A drone's camera gimbal hangs on two sheet-metal cradles below the leg clamps, and two of these pieces hold each cradle at its distance. The clamp's underside and the cradle's upper face are 18 mm apart. An M4 screw runs up through the cradle on the piece's axis into the clamp. Two other bolt heads lie sunk in the clamp's underside, 10.5 mm either side of that axis in 7.5 mm counterbores, and must not be covered. Each place carries up to 22 N when the aircraft climbs at full thrust. That makes 120 pieces a year, used outdoors.

The screw takes the pull, and this piece only keeps the two faces apart under its clamping force. A plain sleeve does that: 18 mm long, turned and drilled from 6061 bar, then anodised.

The neighbouring counterbores begin 6.75 mm from the axis. At 10 mm across, the sleeve stays 1.75 mm clear of them.

The bore is 4.5 mm, normal clearance for M4. That leaves 51 mm² at the chamfered ends, a broad enough ring to stand square on the cradle. Both outer edges have a 0.4 mm chamfer.

The part in build123d (millimetres):

```python
"""Mount post."""

from build123d import *

CLEAR = {2: 2.4, 3: 3.4, 4: 4.5}  # clearance holes, ISO 273 medium
LEAD_IN = 0.4
CLAMP_Z = 316
MOUNT_T = 2
CRADLE_Z = 296
POST_D = 10


def stepped(start, *lands, inside=False, lead_in=LEAD_IN):
    """The (diameter, z) outline of a shaft or bore from its lands (diameter, up to z), with every outer edge chamfered."""
    way, points = -1 if inside else 1, []
    for k, (d, end) in enumerate(lands):
        before = way * (d - lands[k - 1][0]) / 2 if k else 9
        after = way * (d - lands[k + 1][0]) / 2 if k + 1 < len(lands) else 9
        a, b = (round(min(lead_in, step), 3) for step in (before, after))
        points += [(d - 2 * way * a, start), (d, start + a)] if a > 0 else [(d, start)]
        points += [(d, end - b), (d - 2 * way * b, end)] if b > 0 else [(d, end)]
        start = end
    points = [(round(d, 3), round(z, 3)) for d, z in points]
    return [p for k, p in enumerate(points) if not k or p != points[k - 1]]


def outline(points, plane=Plane.XY, radius=0):
    with BuildSketch(plane) as sketch:
        with BuildLine():
            Polyline(*points, close=True)
        make_face()
        if radius:
            fillet(sketch.vertices(), radius)
    return sketch.sketch


def half_section(outside, inside=None):
    """The sketch that a turned piece is revolved from."""
    inside = inside or [(0, outside[0][1]), (0, outside[-1][1])]
    return outline([(d / 2, z) for d, z in outside + inside[::-1]], Plane.XZ)


POST_L = CLAMP_Z - CRADLE_Z - MOUNT_T
POST_OUTSIDE = stepped(0, (POST_D, POST_L))
POST_INSIDE = stepped(0, (CLEAR[4], POST_L), inside=True, lead_in=0)

with BuildPart() as post:
    revolve(half_section(POST_OUTSIDE, POST_INSIDE), Axis.Z)

result = post.part
```
